People pull this handle to unlatch a washing machine door. Heights run back from the door's front plane, radii from its centre; "above" and "below" are measured along the pin from the radius through the middle of the grip.
- Door rim: radius 225 mm, with a gap 42.5° wide, open behind 9 mm height. The handle may stand 25 mm beyond the rim.
- Pin: 5 mm, square to the middle radius, 191 mm out, 18 mm back; usable from 21.8 mm above to 30.9 mm below. Under its head, at the upper end, a 5.25 mm knurl, 3.5 mm long, bites into the handle.
- Its bearings, 3 mm thick, are centred 16.2 mm above and 25.2 mm below.
- Latch tail: 206.7 mm out, 59.3 mm below, 24.5 mm back. Push it forward with 71 N.
- Latch spring, to be cleared: its 1.5 mm wire crosses in front of the tail, 19 mm back, from 198 mm out and 68 mm below to 204 mm out and 47 mm below.
- Rest: a rib at 33 mm height, 206 mm out, 68 mm below. Stop: a flat rib 29 mm below, 7 mm in front of the pin, after 16°.
- At most 45 N from the hand, anywhere on the grip; survive 80 N with the latch blocked.
- A separate cover can close the grip's back.
- 200,000 a year.

The tail needs 71 N × 15.7 mm = 1,115 N mm about the pin, so 45 N asks for a lever of at least 25 mm along the whole grip. A curved grip between radii of 230 and 245.5 mm gives 47 mm in the middle and 35 mm at its ends: 24 and 32 N before friction.

I mould it in ABS, as a visible part with many ribs. The front shell is 2.5 mm thick and also fills the gap in the rim. The grip is hollow from behind, with a 1.5 mm outer rim, and a cover can close it.

Two levers, 3.3 mm thick, stand just outside the bearings. Their undersides slope at 16°, so the lower one lands flat on its stop.

The latch tail lies 30 mm beyond the lower lever, and a blocked latch pushes back there with 80 × 47 / 15.7 = 240 N. A truss of 2.8 mm ribs under a flat deck carries that twist. The finger that presses the tail has a 12 mm radius, so it rolls and slides on the tail. But the latch's pin stands 16° askew to the handle's, so the pulled finger tilts by 4° and bears on one side edge. A sharp edge would scrape along the tail and wear, so both side edges are rounded by 0.5 mm.

The part in CadQuery (millimetres):

```python
"""Handle. A curved grip outside the rim, on two levers; a finger near its lower end presses the hook's tail."""

import cadquery as cq
from math import atan2, cos, degrees, hypot, radians, sin, tan

WALL = 2.5
RIB_DRAFT = 0.6
FRAME_R = 225
RIM_Z = 36
OPENING_R = 159
PIN_AT = (-195, 0, 20)  # the latch's own pivot, in the door's axes, in which the handle stands turned by SKEW
PIN_L = 54
PIN_BORE = 5.2
LUG_R = 7
TAIL_TOP = 4.5
SKEW, HANDLE_SPAN, TAB_SPAN, TAB_R, CORNER_R = -16, 42, 3, 4, 4  # degrees round the rim, and the corners of end tabs and grip
HANDLE_FROM = 180 - HANDLE_SPAN / 2
GRIP_IN, GRIP_OUT, GRIP_Z, GRIP_RISE, GRIP_TOP = 230, 245.5, 1, 4, 13
MARK_D, MARK_R = 5, 239  # ejector marks on the tabs
KNEE_Z = 16
SHOULDER_Z = 27
DECK_Z = 33
GRIP_WALL = 1.5
END_WALL = 0.4
PUSH_X, PUSH_R, PUSH_T = -215, 12, 4  # the rounded finger that bears on the hook's tail, in the door's axes
PUSH_EDGE = 0.5  # rounds the finger's side edges, as the pulled finger tilts on the tail
HANDLE_FRONT = [(FRAME_R - WALL, DECK_Z), (FRAME_R - WALL + 0.15, SHOULDER_Z - 3), (GRIP_IN - 0.8, KNEE_Z - 0.5, 3),
                (GRIP_IN, GRIP_Z, 1), (GRIP_OUT, GRIP_Z + GRIP_RISE)]  # its section on the user's side
AXLE_AT, PULL = (-191, 0, 18), 16
LEVER_YS = (-29, 20)
LEVER_T = 3.3
BRACE_X, BRACE_T, BRACE_Z, BRACE_END, DECK_X, DECK_YS = -203, 2.8, 9.5, -61, -210, (-70, 60)


def slope(angle):
    return tan(radians(angle))


def outline(points):
    """A closed outline; a third number rounds that corner."""
    sketch = cq.Sketch().face(cq.Wire.makePolygon([cq.Vector(p[0], p[1], 0) for p in points], close=True))
    for x, y, radius in (p for p in points if len(p) == 3):
        sketch = sketch.reset().vertices(cq.selectors.NearestToPointSelector((x, y, 0))).fillet(radius)
    return sketch.reset()


def drafted(points, tip, root, draft):
    """A block with this plan at z = tip, growing by its draft toward z = root."""
    return (
        cq.Workplane("XY", origin=(0, 0, root))
        .polyline(points).close()
        .offset2D(abs(tip - root) * slope(draft), "intersection")
        .extrude(tip - root, taper=draft)
    )


def rib(x0, x1, y0, y1, tip, root, turn=0, draft=RIB_DRAFT):
    """A drafted rib, turned about the door's axis."""
    y0, y1 = sorted((y0, y1))
    return drafted([(x0, y0), (x1, y0), (x1, y1), (x0, y1)], tip, root, draft).rotate((0, 0, 0), (0, 0, 1), turn)


def web(start, end, thickness, tip, root, draft=RIB_DRAFT):
    """A drafted rib between two points of the plan."""
    dx, dy = end[0] - start[0], end[1] - start[1]
    block = rib(0, hypot(dx, dy), -thickness / 2, thickness / 2, tip, root, degrees(atan2(dy, dx)), draft)
    return block.translate((start[0], start[1], 0))


def rod(at, d, reach):
    """A round bar along y, centred at this point and reaching this far each way."""
    return cq.Workplane("XZ", origin=at).circle(d / 2).extrude(reach, both=True)


def fan(inset, tip, root, draft=RIB_DRAFT):
    """The handle's angle less inset degrees at each end, as a block that grows from z = tip toward z = root."""
    start, end, reach = HANDLE_FROM + inset, HANDLE_FROM + HANDLE_SPAN - inset, GRIP_OUT + 30
    corners = [(OPENING_R, start), (reach, start), (reach, end), (OPENING_R, end)]
    return drafted([(r * cos(radians(a)), r * sin(radians(a))) for r, a in corners], tip, root, draft)


def grip_floor(r):
    return GRIP_Z + WALL + GRIP_RISE * (r - GRIP_IN) / (GRIP_OUT - GRIP_IN)


def grip_sweep(points, span):
    """This section, revolved about the door's axis along the handle."""
    return (
        cq.Workplane("XZ")
        .placeSketch(outline(points))
        .revolve(span, (0, 0, 0), (0, 1, 0))
        .rotate((0, 0, 0), (0, 0, 1), HANDLE_FROM - 1)
    )


def radius_of(edge):
    return hypot(edge.Center().x, edge.Center().y)


def end_corner(edge):
    """Whether this is an upright edge at an outer corner of a grip's ends."""
    return abs(edge.tangentAt(0.5).z) > 0.95 and radius_of(edge) > (GRIP_IN + GRIP_OUT) / 2


(ax, _, az), (y0, y1), push_z = AXLE_AT, LEVER_YS, PIN_AT[2] + TAIL_TOP
foot, rim, low = GRIP_IN + WALL, GRIP_OUT - 0.4, az - LUG_R / cos(radians(PULL))
well, heel = rim - GRIP_WALL, [(-r, low + (ax + r) * slope(PULL) + 0.5) for r in (FRAME_R - 6, GRIP_IN)]

# under the deck; it carries the hand's torque to the finger
webs = [(y1, (BRACE_X, BRACE_END)), (y0, (-FRAME_R, y1)), (y1, (-FRAME_R, y0)), (y0, (7 - FRAME_R, BRACE_END + 6))]
truss = cq.Workplane("XY")
for y, end in webs:
    truss = truss.union(web((BRACE_X, y), end, BRACE_T, BRACE_Z - 1, DECK_Z))
truss = truss.intersect(
    cq.Workplane("XZ")
    .polyline([(ax, DECK_Z), (ax, BRACE_Z), (BRACE_X - BRACE_T, BRACE_Z), *heel, (-GRIP_IN, DECK_Z)]).close()
    .extrude(GRIP_OUT, both=True)
)
under = [(BRACE_END - 2, 0), (y0 - LEVER_T, 0), (y0 - LEVER_T, BRACE_Z + 1), (BRACE_END + 13, push_z + 1.5), (BRACE_END - 2, push_z + 1.5)]
truss = truss.cut(cq.Workplane("YZ").polyline(under).close().extrude(-FRAME_R))  # clears spring and tail

levers = cq.Workplane("XY")
for y in LEVER_YS:
    levers = levers.union(rib(-GRIP_IN, ax + LUG_R, y - LEVER_T / 2, y + LEVER_T / 2, az - LUG_R - 1, DECK_Z))
side = outline([(ax + LUG_R, DECK_Z), (ax + LUG_R - 0.4, low - (LUG_R - 0.4) * slope(PULL), LUG_R - 1),
                (-GRIP_IN, low + (ax + GRIP_IN) * slope(PULL)), (-GRIP_IN, DECK_Z)])
levers = (
    levers.intersect(cq.Workplane("XZ").placeSketch(side).extrude(GRIP_OUT, both=True))
    .union(truss)
    .union(rib(-FRAME_R, BRACE_X, DECK_YS[0], y1, DECK_Z - WALL, DECK_Z))  # the deck
    .union(rib(-FRAME_R, DECK_X, y1, DECK_YS[1], DECK_Z - WALL, DECK_Z))
    .intersect(grip_sweep([(OPENING_R, 0), (GRIP_IN, 0), (GRIP_IN, KNEE_Z), (FRAME_R - 1, SHOULDER_Z - 2),
                           (FRAME_R - 1, RIM_Z), (OPENING_R, RIM_Z)], HANDLE_SPAN))
    .cut(rod(AXLE_AT, PIN_BORE, PIN_L))
)

finger = (
    rib(1 - FRAME_R, PUSH_X + 4, -PUSH_T / 2, PUSH_T / 2, push_z - 1, DECK_Z)
    .intersect(rod((PUSH_X, 0, push_z + PUSH_R), 2 * PUSH_R, PUSH_T))
    .edges().filter(lambda e: abs(e.Center().y) > 1 and e.Center().z < push_z + 2).fillet(PUSH_EDGE)
    .rotate((0, 0, 0), (0, 0, 1), -SKEW)
)

hollow = (
    grip_sweep([(GRIP_IN, 0), (well - 0.1, 0), (well + 0.1, KNEE_Z), (GRIP_IN, KNEE_Z)], HANDLE_SPAN + 2)
    .intersect(fan(TAB_SPAN + END_WALL, 0, RIM_Z))
    .edges().filter(end_corner).fillet(CORNER_R - GRIP_WALL)
)

grip = (
    grip_sweep([(GRIP_IN + 1, GRIP_Z + 1.5), (rim, GRIP_Z + GRIP_RISE + 1), (rim - 0.2, GRIP_TOP),
                (rim - 6, GRIP_TOP - 1, 10), (GRIP_IN + 1, GRIP_TOP - 3.5)], HANDLE_SPAN + 2)
    .intersect(fan(TAB_SPAN, RIM_Z, 0))
    .edges().filter(end_corner).fillet(CORNER_R)
    .edges(">Z").fillet(0.6)
    .cut(hollow)
)

# front shell, and the wall that closes the gap in the skirt
back = [(GRIP_OUT - 0.1, grip_floor(GRIP_OUT - 0.1)), (foot, grip_floor(foot), 0.3), (foot - 0.4, KNEE_Z, 5), (FRAME_R, SHOULDER_Z, 3), (FRAME_R - 0.3, RIM_Z - 1), (FRAME_R - WALL + 0.2, RIM_Z - 1)]
handle = (
    grip_sweep(HANDLE_FRONT + back, HANDLE_SPAN + 2)
    .intersect(fan(0, RIM_Z, 0))
    .edges().filter(lambda e: e.Length() < 2 * WALL and radius_of(e) > rim).fillet(TAB_R)
)
mark = (
    cq.Workplane(obj=cq.Solid.makeCone(MARK_D / 2, MARK_D / 2 + 0.7 * slope(30), 0.7, cq.Vector(0, 0, -0.2)))
    .rotate((0, 0, 0), (0, 1, 0), -degrees(atan2(GRIP_RISE, GRIP_OUT - GRIP_IN)))
    .translate((MARK_R, 0, grip_floor(MARK_R)))
)
for turn in (HANDLE_FROM + TAB_SPAN / 2, HANDLE_FROM + HANDLE_SPAN - TAB_SPAN / 2):
    handle = handle.cut(mark.rotate((0, 0, 0), (0, 0, 1), turn))
handle = handle.union(grip).union(levers).union(finger)

result = handle
```
